At the end of each drone arm, one housing joins a motor to a carbon tube and shelters its speed controller. The motor's axis is the datum, square to the tube's, which comes in from the hub's side; the tube is 25 mm outside. The motor stands on top with a 21 mm pilot, 2 mm deep, and four M3 threads on a 32 mm circle at 45 degrees to the tube. Its three leads come down 23 mm toward the hub. Inside lies a round board of 66 mm, 1.6 mm thick, cut flat 30.7 mm outward of the axis to clear the lamp lens, with screw holes 28 mm to either side and at least 10 mm of room above it; it is serviced from below. A vented aluminium lid, 66.6 mm across and 1.2 mm thick, lies in the housing's mouth 2 mm under the board, on the same two screws. A 12 mm wide lamp lens faces outward. The rotor lifts 50 N and twists with 1.5 N m. Build 1,200 a year for outdoor use in spray mist.

One moulding in PA6-GF30 combines clamp, motor mount and housing, and 1,200 a year pay for its tool. Its housing is 72 mm across and 22 mm high, open below so that core and board both go in from there. Its wall is 2 to 2.6 mm, as draft and the steps outside leave it, and its roof 3 mm. The board screws against two posts and has 14 mm above it, or nearly 11 mm under the heads of the motor's screws.

Nylon creeps under a tight screw, so the four motor holes are 4.5 mm wide and take steel sleeves that carry the preload. A 6 by 15 mm slot passes the three leads.

The tube's seat is 27 mm long and milled to 25.1 mm after moulding. A slit along its underside closes with one M3 screw, and a rivet hole fixes the tube's angle. Between seat and housing, a neck flattens from round to oval, so the leads get in without making the pod taller. A notch in the outer rim holds the lens.

CAD program (CadQuery, mm):

```python
"""Motor pod."""

import math
import cadquery as cq

CLEAR_M3 = 3.4
SMALL_PILOT = 1.7
DRAFT = 1
TUBE_BORE, TUBE_SEAT = 23, 25.1
POD_RIVET = -57
RIVET_LEAN = 60
RIVET_HOLE = 3.3
SLEEVE_D = 31
CLAMP_Z = -18.5
CLAMP_LOW = -22.5
CLAMP_HALF = 3.75
NUT_TRAP, NUT_SINK, NUT_RIB = 5.8, 1.6, 1.5             # across flats, depth, rib; they keep the clamps' nuts from turning
POD_D, POD_TOP, POD_LOW = 72, 9, -13
POD_ROOF, POD_WALL = 3, 2.4
POD_STEPS, POD_STEP = (1.5, 3, 4.5), 0.2
LIMITER_D = 4.5
POD_MOUTH, POD_NECK, POD_THROAT, POD_SCREW = -75, -48, -30, -67
LENS_W = 12
LID_T = 1.21
LID_SCREW = 28
BOARD_T = 1.6
ESC_GAP = 2
ESC_Z = POD_LOW + LID_T + ESC_GAP
PHASE_SLOT = (-23, 6, 15)                               # x, width, length
BASE_PILOT = 21
MOTOR_PCD = 32


def sin(a):
    return math.sin(math.radians(a))


def cos(a):
    return math.cos(math.radians(a))


def tan(a):
    return math.tan(math.radians(a))


def level(z):
    return cq.Workplane("XY", origin=(0, 0, z))


def across(x):
    return cq.Workplane("YZ", origin=(x, 0, 0))


def lathe(section):
    """Revolves a half section of (radius, height) about the z axis."""
    return cq.Workplane("XZ").polyline(section).close().revolve(360, (0, 0, 0), (0, 1, 0))


def slit_wedge(start, end):
    """A clamp's slit, widening toward the mouth for its core."""
    half = 0.55 + abs(end - start) * tan(0.6)
    return level(0).polyline([(start, -0.55), (end, -half), (end, half), (start, 0.55)]).close()


def pod_room():
    """The inside of the pod, which opens downward."""
    r, roof = POD_D / 2 - POD_WALL, POD_TOP - POD_ROOF
    section = [(0, POD_LOW), (r, POD_LOW), (r - (roof - POD_LOW) * tan(DRAFT), roof), (0, roof)]
    return lathe(section).edges(">Z").fillet(1)


def pod_passage():
    """The tube's seat and the leads' way into the pod; the seat is moulded with draft, and milled true."""
    r = TUBE_SEAT / 2
    seat = (
        cq.Workplane("XY")
        .polyline([(POD_NECK, 0), (POD_NECK, r), (POD_MOUTH + 0.5, r), (POD_MOUTH, r + 0.5), (POD_MOUTH, 0)])
        .close()
        .revolve(360, (0, 0, 0), (1, 0, 0))
    )
    leads = (
        across(POD_NECK).circle(TUBE_BORE / 2)
        .workplane(offset=POD_THROAT - POD_NECK).ellipse(10.8, 4.8)
        .loft()
    )
    return seat.union(leads)


def pod_body():
    r = POD_D / 2
    steps = [(r - z * tan(DRAFT) - (k + j) * POD_STEP, z + j * POD_STEP) for k, z in enumerate(POD_STEPS) for j in (0, 1)]
    shell = lathe([
        (0, POD_LOW),
        (r + POD_LOW * tan(DRAFT), POD_LOW),
        (r, 0),
        *steps,
        (r - POD_TOP * tan(DRAFT) - len(POD_STEPS) * POD_STEP, POD_TOP),
        (0, POD_TOP),
    ]).edges(">Z").fillet(3)
    sleeve = across(POD_MOUTH).circle(SLEEVE_D / 2).extrude(POD_NECK - POD_MOUTH)
    neck = (
        across(POD_NECK).circle(SLEEVE_D / 2)
        .workplane(offset=POD_THROAT - POD_NECK).ellipse(14.4, 8.4)
        .loft()
    )
    lug = (
        level(-12).moveTo(POD_MOUTH + 26 / 2, 0).rect(26, 2 * (CLAMP_HALF + 0.07))
        .workplane(offset=CLAMP_LOW + 12).moveTo(POD_MOUTH + 15 / 2, 0).rect(15, 2 * (CLAMP_HALF - 0.04))
        .loft()
    )
    nut_ribs = (
        level(-13)
        .pushPoints([(POD_SCREW + side * (NUT_TRAP + NUT_RIB) / 2, -CLAMP_HALF) for side in (1, -1)])
        .rect(NUT_RIB, 2 * NUT_SINK)
        .extrude(CLAMP_LOW + 13.5, taper=0.6)
    )
    return shell.union(sleeve).union(neck).union(lug).union(nut_ribs)


roof = POD_TOP - POD_ROOF
post_end = ESC_Z + BOARD_T
lid_screws = [(0, LID_SCREW), (0, -LID_SCREW)]

pod = pod_body().cut(pod_room())

# lid screw posts, their webs and pilots
pod = (
    pod
    .union(level(roof).pushPoints(lid_screws).circle(5.6 / 2).extrude(post_end - roof, taper=0.5))
    .union(
        level(roof)
        .pushPoints([(x, y + math.copysign(4, y)) for x, y in lid_screws])
        .rect(1.6, 5)
        .extrude(post_end + 1 - roof, taper=0.5)
    )
    .cut(level(post_end).pushPoints(lid_screws).circle(SMALL_PILOT / 2).extrude(-post_end))
)

# tube seat and clamp slit
pod = pod.cut(pod_passage()).cut(slit_wedge(POD_NECK - 0.5, POD_MOUTH).extrude(-30))

# motor base, motor screws and phase leads
pod = pod.cut(
    level(roof)
    .circle(BASE_PILOT / 2 + 0.1)
    .polarArray(MOTOR_PCD / 2, 45, 360, 4).circle(LIMITER_D / 2)
    .pushPoints([(PHASE_SLOT[0], 0)]).slot2D(PHASE_SLOT[2], PHASE_SLOT[1], 90)
    .extrude(POD_ROOF)
)

# lens window
pod = pod.cut(level(POD_LOW).moveTo(POD_D / 2 - 1, 0).rect(8, LENS_W + 0.6).extrude(-POD_LOW, taper=DRAFT))

# clamp screw and rivet
rivet_plane = cq.Plane((POD_RIVET, 0, 0), (1, 0, 0), (0, sin(RIVET_LEAN), -cos(RIVET_LEAN)))
pod = (
    pod
    .cut(cq.Workplane("XZ").moveTo(POD_SCREW, CLAMP_Z).circle(CLEAR_M3 / 2).extrude(CLAMP_HALF + 1, both=True))
    .cut(cq.Workplane(rivet_plane).circle(RIVET_HOLE / 2).extrude(SLEEVE_D / 2))
)

result = pod
```
